Inside a robot's wrist, two equal pinions and an idler carry the tool drive across from one shaft to the next. This note is for the pinion; 4,000 a year.

It sits on a 30 mm shaft with an involute spline of 22 teeth, module 1.25, cut from 68 mm outwards, all measured from the shaft's bevel apex. From 55 to 68 mm the shaft is necked down to 24 mm, and its 30 mm bearing seat ends at 55 mm. On the inner side a bearing's inner ring ends at 55 mm, and your part must hold it in place. The ring is about 37 mm across at its rim, and a fixed shim of 45 mm bore lies round it. On the outer side a 0.5 mm shim and a circlip start at 94.5 mm.

The idler has 40 teeth of module 2 and lies at 69 mm centres, from 81 to 95 mm. The housing's wall reaches out to 79 mm. Backlash is 0.08 mm. Peak torque is 30 N m at 2,000 rpm in grease. Our shop cannot grind flanks.

The centres fix the count: 2 x 69 / 2 − 40 = 29 teeth, 62 mm over the tips. At peak the teeth carry 30 / 0.029 = 1,030 N.

They run at 6 m/s and cannot be ground after a quench. So I use 42CrMo4 already at 320 HB, broach the spline first, and finish-hob the teeth with the pinion held on that spline. The teeth then run true to the bore that drives them.

The toothed part is 13.5 mm wide, from 81 to 94.5 mm, and clears the housing's wall by 2 mm. A hub 38 mm across reaches back to 55 mm. It does the work of a spacer: the circlip holds the pinion, and the pinion holds the bearing's ring. At 38 mm it covers the ring's rim and still clears the fixed shim by 3.5 mm all round.

The shaft's 30 mm seat ends level with the ring, and a ring may be up to 0.12 mm narrower than its nominal width. A 26 mm splined bore right up to the hub's end would then stop on the end of the seat and leave the ring loose by that much. So the first 1 mm of the bore at the hub's end is turned out to 31 mm, just wider than the spline's 30.5 mm roots, and the hub touches only the ring. That alone only moves the 0.12 mm to the outer side, where the pinion could still back off. So the outer shim, 0.5 mm by the drawing, is picked at assembly to fill the gap up to the circlip.

The part in CadQuery (millimetres):

```python
"""Cross spur pinion."""

import math
import cadquery as cq


def polar(r, angle):
    return r * math.cos(math.radians(angle)), r * math.sin(math.radians(angle))


LEAD_IN = 0.5
SPUR_MODULE = 2
CROSS_PINION = 29
CROSS_BACKLASH = 0.08  # half the backlash of a mesh comes off each of its two pieces
SPLINE_BACKLASH = 0.03
# Module, count, backlash
CROSS_TEETH = (SPUR_MODULE, CROSS_PINION, CROSS_BACKLASH)
CROSS_SPLINE = (1.25, 22, SPLINE_BACKLASH)
SHIM = 0.5  # each mitre gear stands on a DIN 988 shim, picked at assembly to set its cone distance


def tip(teeth):
    module, count, _ = teeth
    return module * (count + 2)


def minor(teeth):
    """The bore that a spline is broached into."""
    module, count, _ = teeth
    return module * (count - 1.2)


def half_tooth(module, count, r, thinning):
    """Half the angle of a 20 degree involute tooth at radius r."""
    pressure = math.radians(20)
    roll = math.acos(min(1, module * count / 2 * math.cos(pressure) / r))
    return math.degrees((math.pi / 2 - thinning / module) / count + math.tan(pressure) - pressure - math.tan(roll) + roll)


def gear_outline(workplane, teeth, hole=False):
    m, n, backlash = teeth
    addendum, thinning = (1.2, -backlash / 2) if hole else (1.1, backlash / 2)
    root, pitch_r, crest = m * (n / 2 - 1.25), m * n / 2, m * (n / 2 + addendum)
    base = pitch_r * math.cos(math.radians(20))
    foot, middle, top = (half_tooth(m, n, r, thinning) for r in (base, pitch_r, crest))
    outline = workplane.moveTo(*polar(root, -foot))
    for k in range(n):
        a = 360 * k / n
        outline = (
            outline.lineTo(*polar(base, a - foot))
            .threePointArc(polar(pitch_r, a - middle), polar(crest, a - top))
            .lineTo(*polar(crest, a + top))
            .threePointArc(polar(pitch_r, a + middle), polar(base, a + foot))
            .lineTo(*polar(root, a + foot))
            .lineTo(*polar(root, a + 360 / n - foot))
        )
    return outline.close()


c = LEAD_IN
hub_r, tip_r = 38 / 2, tip(CROSS_TEETH) / 2
recess_r, bore_r = 31 / 2, minor(CROSS_SPLINE) / 2
end = 95 - SHIM  # a second shim, picked at assembly, fills up to the circlip

# The recess at the hub's end clears the shaft's bearing seat, so that the hub bears on the ring alone
blank = (
    cq.Workplane("XZ")
    .polyline([
        (hub_r - c, 55), (hub_r, 55 + c), (hub_r, 81),
        (tip_r - c, 81), (tip_r, 81 + c), (tip_r, end - c), (tip_r - c, end),
        (bore_r + c, end), (bore_r, end - c), (bore_r, 56 + c), (bore_r + c, 56),
        (recess_r, 56), (recess_r, 55 + c), (recess_r + c, 55),
    ])
    .close()
    .revolve(360, (0, 0), (0, 1))
)

tooth_gaps = gear_outline(
    cq.Workplane("XY", origin=(0, 0, 81)).circle(tip_r + 2), CROSS_TEETH
).extrude(95 - 81)

spline_hole = gear_outline(
    cq.Workplane("XY", origin=(0, 0, 55)), CROSS_SPLINE, hole=True
).extrude(95 - 55)

result = blank.cut(tooth_gaps).cut(spline_hole)
```
